Users pull this battery out of the aircraft's tail to charge it. Design the lower half of its case; a lid closes it for good at z 25. (x from the midplane, y aft, z up.)

The bay is 34.6 wide, with rails at z 11.9 and an end stop at y −9.2. The lower corners of its mouth are cut off at 45° by 2 mm, so that the battery fits one way up only. The tail wall ends at y 64, and fingers need something to hold behind it.

Contents: two cells of 30 × 60 × 8, their long edges rounded to a radius of 2, one on the other, from y 1.8 aft, held to the floor and to each other by double-sided tape; an upright board, 30 × 18 × 0.8, its corners rounded to a radius of 1, with its rear face at y −2.6; and ahead of it a socket 14 × 5.4, centred on z 25, that must be reachable from the front. The lid has a sprung latch tongue, 14 wide, underside z 31.1, whose rear end moves 2 mm to release and must not be bent much further.

Pulling takes about 5 N. The case gets dropped at times. 60,000 a year.

A closed case that is handled and dropped should have no screws near the cells, so I choose ABS, which moulds thin and welds ultrasonically to a lid of the same material. Walls are 1.05 mm to save mass.

A flat rim would weld poorly, since it spreads the weld's energy over the wall's whole 1.05 mm. So ridges for the weld to melt run along the middle of the rim, with tips only 0.05 mm wide. They are 0.4 mm wide at the foot and 0.3 mm high, with flanks at 60° to each other: seven on each side, 8 mm long and 3 mm apart, from y −6.2 aft, and two at each end, from 9 to 14.5 mm either side of the midplane. The gaps keep the weld's energy low near the cells.

The case is 34 mm wide, 0.3 mm clear of the bay on each side, and its lower long edges are bevelled by 2 mm to match the mouth. Turned over, its square upper edges would strike the bevels. The nose has a 1.2 mm lead-in below. The case runs to y 71, so 7 mm stand out of the tail, with three ribs on each side for finger and thumb.

Ribs hold the board upright between them and narrow the inside to 30.4 mm round the cells. Half the socket's window is cut in the front wall. Four tabs locate the lid lengthwise; across, the raised wall does so at the rear, with 0.15 mm of play a side in the 16 mm slot round the lid's tongue, and the socket in front, with 0.3 mm a side, since it has 0.15 mm in each half of its window.

The rear wall rises to z 28.8 under the latch. It stops the tongue after 2.3 mm, just past release.

The model, in CadQuery:

```python
"""Pack bottom. The lower half of the case as moulded, with seats for the cells and their board"""

import math
import cadquery as cq

PLAY = 0.15
CORNER = 0.5
PACK = (34, -9.2, 71, 12, 32.9)
BAY_END = 65
PACK_KEY = 2
PACK_LEAD_IN = 1.2
GRIPS, GRIP = [BAY_END + 1.7 * k for k in range(3)], (1.1, 0.5)  # ribs for finger and thumb: width, height
WELD_RIDGE, WELD_RIDGES = (0.4, 0.3, 8), [PACK[1] + 3 + 11 * k for k in range(7)]  # foot, height, length; where those of the sides begin
PACK_WALL = 1.05
PACK_SPLIT = 25
CELL = (30, 60, 8)
PACK_BOARD = (30, 18, 0.8)
PACK_BOARD_Y = -2.6
CELL_Y = 1.8
PACK_FLOOR = PACK[3] + PACK_WALL
LATCH = (14, 45, 61.3, 1.2)  # width, root, catch, barb
LATCH_THICK = 1.8
LATCH_STOP = 2.3


def slab(x0, x1, y0, y1, z0, z1, draft=0):
    """A drafted block that narrows from z0 toward z1. The outline holds at z0."""
    by = abs(z1 - z0) * math.tan(math.radians(draft))
    return (
        cq.Workplane("XY", origin=((x0 + x1) / 2, (y0 + y1) / 2, z0))
        .rect(x1 - x0, y1 - y0)
        .workplane(offset=z1 - z0)
        .rect(x1 - x0 - 2 * by, y1 - y0 - 2 * by)
        .loft(ruled=True)
    )


def coved(room):
    """A hollow with its corners rounded, all but those round its mouth, which looks up."""
    return room.edges().filter(lambda edge: edge.BoundingBox().zmax < PACK_SPLIT).fillet(CORNER)


def pair(shape):
    return shape.mirror("YZ", union=True)


def pack_body(wall=0):
    """The lower half of the case, less a wall."""
    width, y0, y1, z0, _ = PACK
    top, bottom = PACK_SPLIT + bool(wall), z0 + wall
    outlines = []
    for z in (top, bottom):
        by = wall + (top - z) * math.tan(math.radians(0.6))
        outline = cq.Sketch().rect(width - 2 * by, y1 - y0 - 2 * by).vertices().fillet(2.2 - by).reset()
        outlines.append(outline.moved(cq.Location((0, (y0 + y1) / 2, z))))
    body = cq.Workplane("XY").placeSketch(*outlines).loft(ruled=True)
    bevels = [cq.Plane((0, y0 + PACK_LEAD_IN, z0), (1, 0, 0), (0, -1, -1))]
    bevels += [cq.Plane((side * (width / 2 - PACK_KEY), 0, z0), (0, 1, 0), (side, 0, -1)) for side in (1, -1)]
    for bevel in bevels:
        body = body.cut(cq.Workplane(bevel).workplane(offset=-wall).rect(200, 200).extrude(20))
    return body


def socket_window():
    return slab(-7 - PLAY, 7 + PLAY, PACK[1] - 1, PACK[1] + 2, PACK_SPLIT - 2.8, PACK_SPLIT + 2.8)


def pack_grips(end):
    wide, high = GRIP
    return [pair(slab(PACK[0] / 2 - 0.6, PACK[0] / 2 + high, y - wide / 2, y + wide / 2, PACK_SPLIT, end, 0.6)) for y in GRIPS]


def weld_ridges():
    """Energy directors along the middle of the rim. The gaps between them keep the weld's energy low near the cells"""
    (foot, high, long), x = WELD_RIDGE, (PACK[0] - PACK_WALL) / 2
    plans = [(x - foot / 2, x + foot / 2, y, y + long) for y in WELD_RIDGES]
    plans += [(LATCH[0] / 2 + 2, x - 2, y - foot / 2, y + foot / 2) for y in (PACK[1] + PACK_WALL / 2, PACK[2] - PACK_WALL / 2)]
    return [pair(slab(*plan, PACK_SPLIT, PACK_SPLIT + high, 30)) for plan in plans]


half, root, inside = PACK[0] / 2, PACK_FLOOR - 0.5, pack_body(PACK_WALL / 2)
part = pack_body().cut(coved(pack_body(PACK_WALL))).cut(socket_window())
for grip in pack_grips(PACK[3] + PACK_KEY + 1):
    part = part.union(grip)

# Ribs before and behind the protection board and round the cells, and tabs that locate the lid lengthwise
ribs = [(PACK_BOARD[0] / 2 - 0.9, y) for y in (PACK_BOARD_Y - PACK_BOARD[2] - 0.7, PACK_BOARD_Y + 0.7)]
ribs += [(CELL[0] / 2 + 0.2, 20), (CELL[0] / 2 + 0.2, 50), (CELL[0] / 2 - 2.5, CELL_Y + CELL[1] + 1)]
for x, y in ribs:
    part = part.union(pair(slab(x, half - 0.3, y - 0.6, y + 0.6, root, PACK_SPLIT, 0.6).intersect(inside)))
for end, way in ((PACK[1], 1), (PACK[2], -1)):
    part = part.union(pair(slab(12.3, 13.7, *sorted((end + way * 0.5, end + way * 2.5)), root, PACK_SPLIT, 0.6).intersect(inside)))
    part = part.union(pair(slab(12.5, 13.5, *sorted((end + way * (PACK_WALL + 0.05), end + way * 2.3)), PACK_SPLIT - 1, PACK_SPLIT + 1.5)))

# The rear wall rises under the latch
part = part.union(slab(-LATCH[0] / 2 - 0.85, LATCH[0] / 2 + 0.85, PACK[2] - PACK_WALL, PACK[2], PACK_SPLIT, PACK[4] - LATCH_THICK - LATCH_STOP, 0.6))

# Ridges on the rim, which melt when the lid is welded on
for ridge in weld_ridges():
    part = part.union(ridge)

result = part
```
